This part closes the left side of a pallet stacker's frame and ties the drive compartment, battery bay and mast together. Heights are from the floor, and y runs forward from the fork heel. Two cross walls, 9.5 mm thick, meet its inner face with their outer faces at y = -505 and -245; a curved skirt continues from y = -630. The battery lid lies at height 800. The mast is held by two M16 bolts at y = -119, heights 560 and 620, which pull forward with about 10 kN. A battery 212 mm wide, centred on y = -375 and reaching from height 84 to 686, must slide out sideways through this part. A door then covers the way, held by eight M8 screws at y = -520 and -228, heights 110, 270, 470 and 640. 120 are needed a year.

One flat plate can do all of this, so it is laser cut from 7.94 mm S355, drilled and tapped, and welded into the frame.

The battery's opening is 230 mm wide and runs from height 80 to 692. That leaves 9 mm beside the battery and 6 mm above it, with 8 mm corner radii. It cuts away most of the plate between the walls, so the eight M8 threads sit along both its sides, where the bolted door can carry shear across the gap. The plate is thick enough to be tapped directly.

Forward of the bay the plate runs on to y = -62 to reach the mast's bolts, but only up to height 660, 40 mm above the upper bolt. Behind that it steps up to 800 to meet the lid. The inner corners of the step have 30 mm radii. The bolt holes are 17.5 mm, which leaves room to line up a welded mast.

CAD program (FreeCAD, mm):

```python
"""Left side plate."""

import FreeCAD as App
import Part
from FreeCAD import Vector


def grid(us, vs):
    return [(u, v) for u in us for v in vs]


def both(u):
    return (-u, u)


T8 = 7.94
T10 = 9.53
clear = {3: 3.4, 4: 4.5, 5: 5.5, 6: 6.6, 8: 9, 10: 11, 12: 13.5, 16: 17.5}
frame_bottom = 30
frame_top = 800
side_front, side_step, side_step_y = -630, 660, -200
drive_wall_y, mast_wall_y = -505, -245  # outer faces of the battery bay
bay_front, bay_back = drive_wall_y + T10, mast_wall_y - T10
bay_mid = (bay_front + bay_back) / 2
door_window = (230, 80, 692)
door_screws = grid((-520, -228), (110, 270, 470, 640))
channel_depth = 114.3
mast_y = -119
mast_back = mast_y + channel_depth / 2
mast_seat_z = 590
mast_bolt_pitch = 60


def prism(corners, start, end):
    """A solid along x inside corners (y, z) or (y, z, radius)."""
    points = [Vector(start, c[0], c[1]) for c in corners]
    face = Part.Face(Part.makePolygon(points + points[:1]))
    solid = face.extrude(Vector(end - start, 0, 0))
    for y, z, *radius in corners:
        if radius:
            middle = Vector((start + end) / 2, y, z)
            edges = [e for e in solid.Edges if (e.CenterOfMass - middle).Length < 0.001]
            solid = solid.makeFillet(radius[0], edges)
    return solid


def rounds(spots, d, start, end):
    return [Part.makeCylinder(d / 2, end - start, Vector(start, y, z), Vector(1, 0, 0)) for y, z in spots]


plate = prism([(side_front, frame_bottom), (mast_back, frame_bottom, 10), (mast_back, side_step, 15), (side_step_y, side_step, 30),
               (mast_wall_y + 8, side_step + 60, 30), (mast_wall_y + 8, frame_top, 6), (side_front, frame_top, 12)], 0, T8)

mast_bolts = grid((mast_y,), [mast_seat_z + z for z in both(mast_bolt_pitch / 2)])
width, low, high = door_window
front, back = bay_mid - width / 2, bay_mid + width / 2
window = prism([(front, low, 8), (back, low, 8), (back, high, 8), (front, high, 8)], 0, T8)

result = plate.cut([window] + rounds(mast_bolts, clear[16], 0, T8) + rounds(door_screws, 8, 0, T8))
Part.show(result)
```
